Two hand grips lift a 19 kg power station by its cover, which passes the load to four long M5 bolts and closes the case over warm electronics. From the case's middle at ground level, the side walls end at height 249, 134 mm out, with tongues 4 mm higher inside. The end openings are 248 wide and reach height 263.5. The bolts come from below, 97 to each side and 174 to each end, inside steel tubes ending at 271.5 and 10 mm sleeves ending at 272; the cover is lowered over the sleeves blind. Each grip's flat top lies at 281, from 149 to 198 out, with screws at 0 and 55 to each side, 183 out. It pushes up with 375 N, so each bolt holds 188 N. Heat sinks 80 long reach height 248, centred 52 forward and 32 rearward; little of the lengthwise air may slip over them. Yearly need: 20,000.

I mould the cover in flame-retardant PC-ABS, 3 mm thick, with all ribs and bosses along the vertical pull.

Five ribs over each grip end at height 281, so a lift presses the grip against them. The bolts need a thread that lasts, so each 12.5 mm boss takes a headed brass insert, 10.6 mm long in a 6.4 mm hole. 188 N over the 191 mm² of wall above its head is 1 N/mm². The bolt first nips the case by 0.5 mm, and that force stays in the plastic. Then the steel tube meets the brass head, which keeps the rest of the bolt's preload out of the plastic.

Crossed fins under each boss have a flared cut, 15 mm wide at its mouth and 10.3 at its top. They guide the sleeve under its insert when nobody can see it.

Two baffles reach down to height 250 over the middles of the heat sinks. The 2 mm gap lets little air slip over the top of them.

CAD program (CadQuery, mm):

```python
"""Cover."""

import math
import cadquery as cq

HALF_W, TIP, ROUND = 134, 220, 40  # half width, half length, radius of the corners and lower edges
HIGH_SEAM = 249
WALL, RIB, TONGUE, PLAY = 3, 1.4, 1.6, 0.2
FACE, KNEE, LEAN = 206, 237, 26  # the end faces lean out above the knee
PANEL_X, PANEL_LOW, PANEL_TOP, PANEL_R, ARCH_R = 124, 15, 263.5, 30, 36
PANEL_BACK = 194.5
COVER_RINGS = [(131, 217.5, 283, 273.5, 43), (124, 209.5, 293, 288.5, 47), (113, 201, 303, 303, 52)]  # half width, half length, z amid the end and at its corner, radius
DECK_TOP, RIDGE, RAMP = 294, 301, (150, 198)
RIBS_Y = (-140, -70, 0, 70, 140)
BAFFLE_Z = 250
TIES = [(x, y) for x in (-97, 97) for y in (-174, 174)]  # through-bolts, each tightened on a steel tube in an insulating sleeve
TIE_BOSS = 272
SLEEVE_D = 10
INSERT_HOLE = 6.4
INSERT_HEAD = (7.9, 1.1)
CEILING = 278
GRIP_SCREWS, GRIP_RIBS = [(x, -183) for x in (-55, 0, 55)], (-80, -55, 0, 55, 80)
POWER_X = 110
FET_X = 36
BRIDGES = [(FET_X, -52, 180), (FET_X, 32, 180), (-FET_X, -52, 0), (-FET_X, 32, 0)]  # battery, solar and 12.6 V, rectifier, inverter
PILOT = 3.3


def tan(degrees):
    return math.tan(math.radians(degrees))


def cones(plane, points, d, length, draft=1.0):
    """Bosses or wells of diameter d on the plane, which widen along its z."""
    cone = cq.Solid.makeCone(d / 2, d / 2 + length * tan(draft), length)
    return cq.Workplane(plane).pushPoints(points).eachpoint(cone, True)


def pilots(plane, points, d, depth):
    """Moulded holes for thread-forming screws."""
    return cones(plane, points, d + 0.1, depth, -0.55)


def ribs(plane, points, size, height):
    """Ribs with their tips on the plane, which thicken along its z."""
    grow = height * tan(0.6)
    long, wide = size[0] + 2 * grow, size[1] + 2 * grow
    rib = cq.Solid.makeWedge(long, height, wide, grow, grow, long - grow, wide - grow)
    rib = rib.moved(cq.Location((-long / 2, -wide / 2, height), (1, 0, 0), -90))
    return cq.Workplane(plane).pushPoints(points).eachpoint(rib, True)


def level(z):
    return cq.Plane((0, 0, z), (1, 0, 0), (0, 0, 1))


def downward(z):
    """A level plane whose z points down, with x and y swapped."""
    return cq.Plane((0, 0, z), (0, 1, 0), (0, 0, -1))


def swapped(points):
    return [p[::-1] for p in points]


def between_faces(inset):
    """What lies between the two end faces."""
    y, knee = FACE - inset, KNEE + inset * tan(LEAN / 2)
    far = y + 80 * tan(LEAN)
    return (
        cq.Workplane("YZ")
        .polyline([(-y, 0), (y, 0), (y, knee), (far, knee + 80), (-far, knee + 80), (-y, knee)])
        .close()
        .extrude(HALF_W + 60, both=True)
        .edges("|X")
        .filter(lambda e: abs(e.Center().z - knee) < 1)
        .fillet(20 + inset)
    )


def panel_outline(inset):
    """The opening that the front panel and its grip fill."""
    return (
        cq.Workplane("XZ", origin=(0, -PANEL_BACK, (PANEL_LOW + PANEL_TOP) / 2))
        .rect(2 * (PANEL_X - inset), PANEL_TOP - PANEL_LOW - 2 * inset)
        .extrude(90)
        .edges("|Y").edges("<Z").fillet(PANEL_R - inset)
        .edges("|Y").edges(">Z").fillet(ARCH_R - inset)
    )


def quarter_turn(points):
    """A Bezier curve weighted to turn the corner as a conic."""
    edge = cq.Edge.makeBezier([cq.Vector(*p) for p in points])
    edge._geomAdaptor().Bezier().SetWeight(2, math.sqrt(0.5))
    return edge


def cover_ring(w, l, z_end, z_corner, r):
    """A closed line round the cover, arched over each end."""
    a, g = w - r, l - r
    z_side = z_corner - r * (z_end - z_corner) / (0.4 * a)
    corner = [(a, -l, z_corner), (w, -l, z_side), (w, -g, z_side)]
    half = [
        cq.Edge.makeBezier([cq.Vector(f * a, -l, z_corner if abs(f) == 1 else z_end) for f in (-1, -0.6, 0, 0.6, 1)]),
        quarter_turn(corner),
        cq.Edge.makeLine(cq.Vector(w, -g, z_side), cq.Vector(w, g, z_side)),
        quarter_turn([(x, -y, z) for x, y, z in corner[::-1]]),
    ]
    other = [edge.rotate(cq.Vector(0, 0, 0), cq.Vector(0, 0, 1), 180) for edge in half]
    return cq.Wire.assembleEdges(half + other)


def loft_sides(rings, ruled=False):
    """The faces of a loft without its level ends."""
    return [face for face in cq.Solid.makeLoft(rings, ruled).Faces() if face.BoundingBox().zlen > 1]


def cover_body(inset):
    """A band that leans in, a crease, and sloping ends that rise above the top."""
    rows = [(HALF_W, TIP, HIGH_SEAM, HIGH_SEAM, ROUND), *COVER_RINGS]
    rings = [cover_ring(w - k * inset, l - k * inset, z_end - drop * inset, z_corner - drop * inset, r - inset)
             for (w, l, z_end, z_corner, r), k, drop in zip(rows, (1, 1, 1.15, 1.35), (0, 0.3, 0.15, 0))]
    skin = loft_sides(rings[:2], True) + loft_sides(rings[1:])
    caps = [cq.Face.makeFromWires(rings[0]), cq.Face.makeFromWires(rings[-1])]
    body = cq.Solid.makeSolid(cq.Shell.makeShell([*skin, *caps]))

    deck, ridge = DECK_TOP - inset, RIDGE - inset
    above = (
        cq.Workplane("YZ")
        .moveTo(RAMP[0], deck)
        .bezier([(RAMP[0] + 20, deck), (RAMP[1] - 20, ridge), (RAMP[1], ridge)], includeCurrent=True)
        .lineTo(TIP, ridge)
        .lineTo(TIP, 320)
        .lineTo(0, 320)
        .lineTo(0, deck)
        .close()
        .extrude(HALF_W, both=True)
        .mirror("XZ", union=True)
    )
    return cq.Workplane(obj=body).cut(above)


def on_top_rim(edge):
    """The outer edges of the deck, the ramps and the ridges."""
    c = edge.Center()
    return (
        edge.BoundingBox().zmin > DECK_TOP - 0.5 and abs(c.x) + abs(c.y) > RAMP[1] + 1
        or abs(c.z - DECK_TOP) < 0.1 and abs(c.x) > 1
    )


frame = ribs(level(HIGH_SEAM + 0.5), [(0, y) for y in RIBS_Y], (2 * HALF_W, RIB), RIDGE - HIGH_SEAM)
tongue_x = HALF_W - WALL - TONGUE - 2 * PLAY - 0.8
frame = frame.cut(
    cq.Workplane("XZ")
    .polyline([(-124, HIGH_SEAM), (124, HIGH_SEAM), (120, 268), (112, 276), (-112, 276), (-120, 268)])
    .close()
    .extrude(TIP, both=True)
)
frame = frame.cut(
    cq.Workplane("XZ")
    .pushPoints([(s * (tongue_x + 5), HIGH_SEAM + 4.5 - 5) for s in (-1, 1)])
    .rect(10, 10)  # room for the wall's tongue
    .extrude(TIP, both=True)
)
frame = frame.union(ribs(level(BAFFLE_Z), [(0, y) for _, y, _ in BRIDGES[:2]], (2 * POWER_X - 2, RIB), RIDGE - BAFFLE_Z))  # they turn the air down through the heat sinks
for at in TIES:  # fins that funnel the sleeve under its insert
    for way in (-1, 1):
        fin_plane = cq.Plane((*at, TIE_BOSS - 6), (1, way, 0), (0, 0, 1))
        frame = frame.union(ribs(fin_plane, [(0, 0)], (18, RIB), RIDGE - TIE_BOSS + 6))
frame = (
    frame.cut(cones(downward(TIE_BOSS), swapped(TIES), SLEEVE_D + 0.3, 6, 22))
    .union(cones(level(TIE_BOSS), TIES, 12.5, RIDGE - TIE_BOSS, 0.6))
    .cut(pilots(level(TIE_BOSS), TIES, *INSERT_HEAD))
    .cut(pilots(level(TIE_BOSS), TIES, INSERT_HOLE, RIDGE - TIE_BOSS))
)
grips = level(CEILING + WALL), GRIP_SCREWS + [(x, -y) for x, y in GRIP_SCREWS]
frame = (
    frame.union(cones(*grips, 8.5, RIDGE - CEILING))
    .union(ribs(grips[0], [(x, s * 186) for x in GRIP_RIBS for s in (-1, 1)], (RIB, 70), RIDGE - CEILING))  # the grips lift on these
    .cut(pilots(*grips, PILOT, RIDGE - CEILING))
)

room = cover_body(WALL).cut(frame)

panel = panel_outline(0)
cover = (
    cover_body(0)
    .edges()
    .filter(on_top_rim)
    .fillet(3)
    .cut(room)
    .intersect(between_faces(0))
    .cut(panel)
    .cut(panel.rotate((0, 0, 0), (0, 0, 1), 180))
)

result = cover
```
